A slide-in battery powers a toy quadcopter through two contacts. Each carries the full current: 7.3 A at full throttle, 10.5 A for moments. 300,000 a year.

Datum: the underside of the circuit board, heights downward, and the back face of the contact's seat, distances toward the battery.
- Board: 0.8 mm thick, with a slot of 3.4 × 1 mm for soldering.
- Seat in the housing: two rebates 0.3 mm deep, 7.3 mm apart over their outer ends, with a 5.2 mm opening between their lips. They end on a ledge at 9.9 mm, and a buttress stands behind. Between the lips the housing is open further down, to 15.5 mm.
- The battery's terminal is a flat face at 3.2 mm, from 5.6 to 10.2 mm down, at the back of a niche 5.3 mm wide. The battery arrives square to it and may overshoot by 0.4 mm.
- Contact force at least 1 N, through vibration and years of battery changes.
- The solder joint must carry no spring load.

Spring and conductor in one means phosphor bronze strip, spring-hard, 0.25 mm thick, stamped and bent in a progressive die and gold plated so that a light force makes good contact.

Only 3.2 mm lies between seat and terminal, so the length of a soft spring has to come from the height. The strip runs down from the board, turns at the bottom and comes back up as a hairpin. It touches the terminal about 6 mm below the board, and its tip curls away so the battery cannot catch it.

It is bent 1.1 mm further out than it sits, for an estimated 1.4 N. The program draws it free, as the die must make it, with the second bend at 75° and the crest 4.3 mm from the seat's back face. At 83° the crest would stand at 3.25 mm, only 0.05 mm past the terminal's face, and would hardly press. Over the 8.7 mm lever that is 1.4 × 8.7/0.047 = 260 MPa, and about 355 MPa at full overshoot, which spring-hard strip bears.

At 4.5 mm wide it enters the niche and has roughly 2.6 mΩ, or 0.14 W at 7.3 A. The buttress behind takes the push, and wings 7.2 mm across stand on the ledge behind the seat's lips. The 3 mm tab passes up through the board and only conducts.

CAD program (build123d, mm):

```python
"""Battery contact. A hairpin spring that presses on the battery's terminal. Its wings hold it in the housing, and its tab reaches up through the board.
The origin lies at the board's underside and the seat's back face, midway across the contact; y runs down from the board and z toward the battery.
BOARD_Z, WING_TOP and WING_BOTTOM are heights above the ground the craft stands on; only their differences count here."""

from build123d import *

LEAF_THICKNESS = 0.25
LEAF_WIDTH = 4.5
LEAF_TAB_WIDTH = 3
LEAF_TAB_LENGTH = 1.6
LEAF_RADIUS = 0.75
LEAF_FLATS, LEAF_BENDS = (13.8, 0.3, 7.8, 0.9), (90, 75, 50)  # a hairpin: down from the board, across, up, and its tip; drawn free, 1.1 further out than it sits
WING_SPAN = 7.2
WING_BOTTOM = 13.5
WING_TOP = 18
BOARD_Z = 23.4


def strip(flats, bends, radius, thickness):
    """Section of a bent strip, (along, up): its underside starts at the origin; a positive bend folds up."""
    with BuildSketch() as s:
        with BuildLine():
            ends = []
            for height in (0, thickness):
                edge = Line((0, height), (flats[0], height))
                for flat, bend in zip(flats[1:], bends):
                    edge = JernArc(edge @ 1, edge % 1, radius + (thickness - height if bend > 0 else height), bend)
                    edge = Line(edge @ 1, edge @ 1 + (edge % 1) * flat)
                ends.append(edge @ 1)
            Line(*ends)
            Line((0, 0), (0, thickness))
        make_face()
    return s.sketch


def contact_edge():
    """One edge of a contact's back, (across, down from the board): tab, shoulder and wing."""
    tab, leaf, wing = LEAF_TAB_WIDTH / 2, LEAF_WIDTH / 2, WING_SPAN / 2
    top, bottom = BOARD_Z - WING_TOP, BOARD_Z - WING_BOTTOM
    return [(tab - 0.4, -LEAF_TAB_LENGTH), (tab, 0.4 - LEAF_TAB_LENGTH), (tab, 0), (leaf, 0), (leaf, top), (wing, top), (wing, bottom - 0.3), (wing - 0.3, bottom), (leaf, bottom)]


with BuildPart() as p:
    with BuildSketch(Plane.YZ):
        add(strip(LEAF_FLATS, LEAF_BENDS, LEAF_RADIUS, LEAF_THICKNESS))
    extrude(amount=LEAF_WIDTH / 2, both=True)
    with BuildSketch():
        side = contact_edge()
        Polygon(*side, *[(-x, y) for x, y in side[::-1]], align=None)
    extrude(amount=LEAF_THICKNESS)

result = p.part
```
